Two gearbox shafts in a breaker's spring drive end in ball bearings, let into the back of a steel wall. This part keeps both bearings in and takes the thrust of the upper shaft's worm.
- Bearings: outer rings 28 mm across, flush with the wall's rear face. The axes are 31.5 mm apart, one above the other.
- Shafts: 12 mm, turning, with circlips 18 mm across. They end 3 mm behind the wall.
- Wall: 12 mm thick and 60 mm wide, centred on the shafts. It runs from 19 mm below the lower axis to 20.5 mm above the upper one, and may be tapped.
- Thrust: the worm turns a wheel of 24.7 mm pitch radius against 10.25 N m, so it pushes back with 10.25/0.0247 = 415 N.
- Life: 20,000 charges of about 8 s, indoors, with grease about.
- Quantity: 1,500 a year.

The cover must bear on two standing outer rings without touching what turns inside them. A flat plate does that, so it is laser-cut from 3 mm S355 and zinc plated, 42 × 66 mm with rounded corners.

- Each shaft has a 24 mm hole. That laps the 28 mm ring by 2 mm all round and leaves about 3 mm to the circlip.
- The lap has an area of 163 mm², so the worm's 415 N presses with only 2.5 MPa.
- At 3 mm thick, the cover lies level with the shaft ends.
- Four holes take M4 screws, 104 N each on average. Only 3.5 mm of wall is left between the bearings, too little for a thread, so two screws stand 10 mm either side of the centre line there. The other two sit beside the top of the upper bearing, which carries the thrust.

The model, in OpenSCAD:

```openscad
// Thrust cover. It backs both rear bearings all round, and takes the thrust of the upper shaft's worm.
// y runs to the back and z up. The origin lies 59 mm below the lower axis (LOWER_Z) and 112 mm in front of the wall's rear face; HAND_Z is the upper axis.

$fn = 96;

CLEAR = 4.5;  // M4
LOWER_Z = 59;
HAND_Z = 90.5;
BOX_BORE = 24;
WALL_Y = [100, 112];
COVER = 3;
COVER_X = 21;
COVER_Z = [42, 108];
COVER_SCREWS = [
    for (p = [[10, (LOWER_Z + HAND_Z) / 2], [15, 103]], side = [-1, 1])
        [side * p[0], p[1]]
];

module panel(x0, x1, y0, y1, radius) {
    offset(r = radius) offset(delta = -radius)
        translate([x0, y0]) square([x1 - x0, y1 - y0]);
}

module discs(d, places) {
    for (p = places) translate(p) circle(d = d);
}

// sketched as (x, z); its depth runs toward -y
module front_view() {
    rotate([90, 0, 0]) children();
}

module cover() {
    front_view()
        translate([0, 0, -WALL_Y[1] - COVER])
            linear_extrude(height = COVER)
                difference() {
                    panel(-COVER_X, COVER_X, COVER_Z[0], COVER_Z[1], 5);
                    discs(BOX_BORE, [[0, LOWER_Z], [0, HAND_Z]]);
                    discs(CLEAR, COVER_SCREWS);
                }
}

cover();
```
